- Piston for a double-acting cylinder of 110 mm bore, used on the arm and outriggers of a demolition robot.
- Datum: the rod's shoulder, 57 mm across at its face; distances run back from there.
- Rod: relief of 42 mm diameter from 0 to 8 mm, then M45 × 2 to 52 mm.
- Retracted, the piston stops on the barrel's base, 55 mm back. Extended, it stops on the gland at 0.
- The rear oil port is 16 mm wide. Retracted, it lies between 37 and 53 mm.
- Pressure reaches 25 MPa on either side: 238 kN pushing, 167 kN pulling.
- No seal may cross a port, and metal must not touch the bore.
- Mineral oil, with some dirt.
- 700 a year.

The length is given: 55 mm between the two stops. I turn the piston from C45 hollow bar, which saves drilling out the core.

The rear 18 mm is a nose of 98 mm diameter. It leaves a 6 mm ring of oil beside the port, so oil gets in when the piston is home, and it keeps both rings ahead of the port. Then come a groove for a 20 mm guide strip and one for an 8 mm seal. The lands are 109.7 mm, 0.15 mm clear of the bore all round, so only strip and seal touch it.

The M45 × 2 thread takes the pull. Over 42 mm of engagement it has about 2,800 mm² in shear, which gives 60 MPa. Pushing, the front face bears on the rod's shoulder. A 48 mm counterbore there holds a ring that seals the thread. The free ring is 1 mm larger than that, and a sharp mouth could cut it as the piston is screwed on, so the mouth has a smooth lead-in, 1.5 mm long, that opens to 49.5 mm. From there out to 57 mm, 627 mm² of face are left on the shoulder. They pass on 190 of the 238 kN, since the oil pushes on the rod's end and the ring with the rest. That is about 300 MPa, high but within what steel faces bear in contact.

Two 8 mm holes in the rear face take a pin spanner.

The part in FreeCAD (millimetres):

```python
"""Piston 110. Its rear face lies at z = 0, and the rod's shoulder, the brief's datum, at z = 55."""

import FreeCAD as App
import Part
from FreeCAD import Vector

BORE = 110
PISTON_L = 55
ROD_THREAD = 45
ROD_RING_D = 48
RING_LEAD = (1.5, 49.5)  # the counterbore's lead-in: its length, and its mouth, which is wider than the free ring
PISTON_THREAD_L = 45
PISTON_NOSE = 18
NOSE_RELIEF = 12
PISTON_SEAL = (43, 8, -11)
GUIDE_RING = (20, 20, -3)


def section(*profile):
    """The half section (z, diameter) of a turned piece, to revolve about Z."""
    points = [Vector(d / 2, 0, z) for z, d in profile]
    return Part.Face(Part.makePolygon(points + points[:1]))


def groove(seat, size, land):
    """A groove in a land, for a ring that bears on a bore or a rod of that size."""
    start, width, depth = seat
    return (start, land), (start, size + depth), (start + width, size + depth), (start + width, land)


bore = BORE

d, nose = bore - 0.3, bore - NOSE_RELIEF
piston = section((0, ROD_THREAD), (0, nose), (PISTON_NOSE, nose), (PISTON_NOSE, d), *groove(GUIDE_RING, bore, d), *groove(PISTON_SEAL, bore, d), (PISTON_L - 1, d),
                 (PISTON_L, d - 2), (PISTON_L, RING_LEAD[1]), (PISTON_L - RING_LEAD[0], ROD_RING_D), (PISTON_THREAD_L, ROD_RING_D), (PISTON_THREAD_L, ROD_THREAD)
                 ).revolve(Vector(0, 0, 0), Vector(0, 0, 1), 360)
for x in (36, -36):
    piston = piston.cut(Part.makeCylinder(8 / 2, 10, Vector(x, 0, 0)))  # for a pin spanner

result = piston
Part.show(result)
```
